A pouch cell, 35 x 30 x 4 mm and 8.2 g, has to be fixed to the floor of a plastic cover, in a fenced bay of 36 x 31 mm.

The floor isn't flat. Measured from the cell's centre, with X along its long side, two hard blocks of 7.2 x 7.0 mm (X by Y) rise 1.5 mm from it. Their centres are at X -1, Y -0.4 and X -1, Y -12.1. They must never touch the pouch, which can be damaged by an edge. The cell's far side may stand at most 6.5 mm above the floor, because a cushion and wires lie on it. The cell can be mounted on a desk or a wall, indoors. We need 20,000 a year.

The pouch needs a soft bed that lifts it over the two blocks. Double-sided foam tape, 2 mm thick, does both: the cell clears the blocks by 0.5 mm, and its far side is at 6.0 mm.

The pad is 33 x 28 mm, 1 mm inside the cell's edge all round. Both blocks lie in one line towards the lower edge, so a single notch clears them. It is 8.2 mm wide, 0.5 mm more than the blocks on each side, and runs up to Y 3.4, 0.3 mm past the upper one. Two separate cut-outs would leave a strip about 4 mm wide between them, awkward to peel and place.

About 780 mm² of adhesive is left, ample for 8.2 g in any position. The shape is flat, so a die cuts it.

The model, in CadQuery:

```python
"""Cell pad. It sticks to the cover's floor with its whole face."""

import cadquery as cq

RIB = 1
STAND_SLOTS, STAND_SLOT = ((0, -3.5), (0, -15.2)), (5.2, 4.6, 2)  # slots in the cover, under the two blocks; their places and the cell's are from the cover's origin
CELL_AT = (1, -3.1)
CELL_PAD = (33, 28)
CELL_PAD_T = 2
PAD_NOTCH = (STAND_SLOT[0] + 3 * RIB, STAND_SLOTS[0][1] + STAND_SLOT[1] / 2 + 1.5 * RIB - CELL_AT[1])  # round the two blocks: its width, and the Y of its end from the cell's centre


def pad_corners():
    x, y, left, right = CELL_PAD[0] / 2, CELL_PAD[1] / 2, -CELL_AT[0] - PAD_NOTCH[0] / 2, -CELL_AT[0] + PAD_NOTCH[0] / 2
    return [(-x, -y), (left, -y), (left, PAD_NOTCH[1]), (right, PAD_NOTCH[1]), (right, -y), (x, -y), (x, y), (-x, y)]


pad = (
    cq.Workplane("XY")
    .polyline(pad_corners())
    .close()
    .extrude(CELL_PAD_T)
    .edges("|Z")
    .fillet(1)
)

result = pad
```
